Design the hollow motor shaft of our arm joint. Positions are depths behind the joint's mounting face.

| Neighbour | Size | Depth |
|---|---|---|
| Ball bearing 6801 | 12 x 21 x 5 | 6 to 11 |
| Wave generator of the reducer | bore 14 | 15 to 22 |
| Magnet ring | 17 x 26 | 29 to 44 |
| Ball bearing 6802 | 15 x 24 x 5 | 47 to 52 |
| Brake disc, must float axially | bore 15.05, two flats 13.05 apart | 54.2 to 56.8 |
| Encoder ring | bore 12 | 64 to 66 |

An 8 mm cable tube runs through the middle and turns at a different speed. The motor gives 0.3 Nm, the brake holds 0.4, and the shaft turns at up to 600 rpm. Only one bearing should locate it lengthwise. The magnet ring, wave generator and encoder ring are bonded. The joint is sealed and lightly greased. We build 60 a year.

Torque hardly matters here: 0.4 Nm stresses the thinnest tube, 12 mm outside and 9 inside, with under 2 MPa. What counts is that the bearings and the wave generator run true to each other. So the shaft is turned from 303 stainless, and those three seats are ground in one holding.

The 9 mm bore leaves 0.5 mm all round the cable tube. Outside, diameters step up from both ends to a 20 mm collar between wave generator and magnets. Each fixed piece slides on from its own end and stops at a shoulder, so nothing needs measuring in.

The 6802 sits tight on 15.01 mm. The 6801 slips on 11.99 mm, and its shoulder stands 0.2 mm back, so that bearing never takes end load. But its inner ring turns with the shaft, and on a loose seat it will creep and wear the seat out of true. This seat must be ground to 12.01 mm and the ring pressed home on its shoulder. The outer ring must then slide in the reducer, where the 0.2 mm leaves it room, so that the 6802 alone still locates the shaft.

Two flats, 13 mm apart, carry the brake disc. They run on past it at both sides, so the disc can float.

The part in FreeCAD (millimetres):

```python
"""Rotor shaft."""

import FreeCAD as App
import Part
from FreeCAD import Vector

BOND = 0.03
LEAD = 0.5
SEAT = 0.01  # the 6802's seat is this much over its bore, the 6801's this much under
BEARINGS = {"6004": (20, 42, 12, 27), "6905": (25, 42, 9, 30), "6805": (25, 37, 7, 28.8), "6802": (15, 24, 5, 17.9), "6801": (12, 21, 5, 14.9)}  # bore, outside, width, inner ring
STATOR_Z = -45
STATOR_L = 16
ROTOR_BEARING_Z = -52
ROTOR_BORE = 9
ROTOR_SEAT_D = 17
ROTOR_COLLAR_D = 20
WAVE_BORE = 14
WAVE_Z = -22
ROTOR_END_Z = -66
NOSE_BEARING_Z = -11
ROTOR_FLOAT = 0.2
BRAKE_FLATS = 13
MOTOR_RING = (12, 2)


def turn(*corners):
    """Revolves a closed half section about z. A corner is (diameter, z) or (diameter, z, chamfer)."""
    spots, points = [Vector(c[0] / 2, 0, c[1]) for c in corners], []
    for k, corner in enumerate(corners):
        if len(corner) > 2:
            for other in (spots[k - 1], spots[(k + 1) % len(spots)]):
                step = other - spots[k]
                points.append(spots[k] + step * (corner[2] / step.Length))
        else:
            points.append(spots[k])
    section = Part.Face(Part.makePolygon(points + points[:1]))
    return section.revolve(Vector(0, 0, 0), Vector(0, 0, 1), 360)


ROTOR_SEATS = (BEARINGS["6802"][0] + SEAT, WAVE_BORE - BOND, BEARINGS["6801"][0] - SEAT)


def make_rotor_shaft():
    """z = 0 is the joint's mounting face; depths behind it are negative. The fixed pieces stand against shoulders, the 6801 stands 0.2 clear of its own, and the brake disc floats on two flats."""
    (journal, wave, nose), ring, magnets = ROTOR_SEATS, MOTOR_RING[0] - BOND, ROTOR_SEAT_D - BOND
    ring_z, bearing_z, collar_z = ROTOR_END_Z + MOTOR_RING[1], ROTOR_BEARING_Z + BEARINGS["6802"][2], STATOR_Z + STATOR_L
    nose_z, end = NOSE_BEARING_Z - ROTOR_FLOAT, NOSE_BEARING_Z + BEARINGS["6801"][2] - ROTOR_FLOAT
    shaft = turn((ROTOR_BORE, ROTOR_END_Z), (ring, ROTOR_END_Z, 0.3), (ring, ring_z), (journal, ring_z, LEAD), (journal, bearing_z), (magnets, bearing_z, 0.3), (magnets, collar_z),
                 (ROTOR_COLLAR_D, collar_z), (ROTOR_COLLAR_D, WAVE_Z), (wave, WAVE_Z), (wave, nose_z, 0.3), (nose, nose_z), (nose, end, 0.3), (ROTOR_BORE, end))
    for way in (1, -1):
        corner = Vector(-journal / 2, way * (BRAKE_FLATS / 2 + 1) - 1, ring_z)
        shaft = shaft.cut(Part.makeBox(journal, 2, ROTOR_BEARING_Z - 1 - ring_z, corner))
    return shaft


result = make_rotor_shaft()
Part.show(result)
```
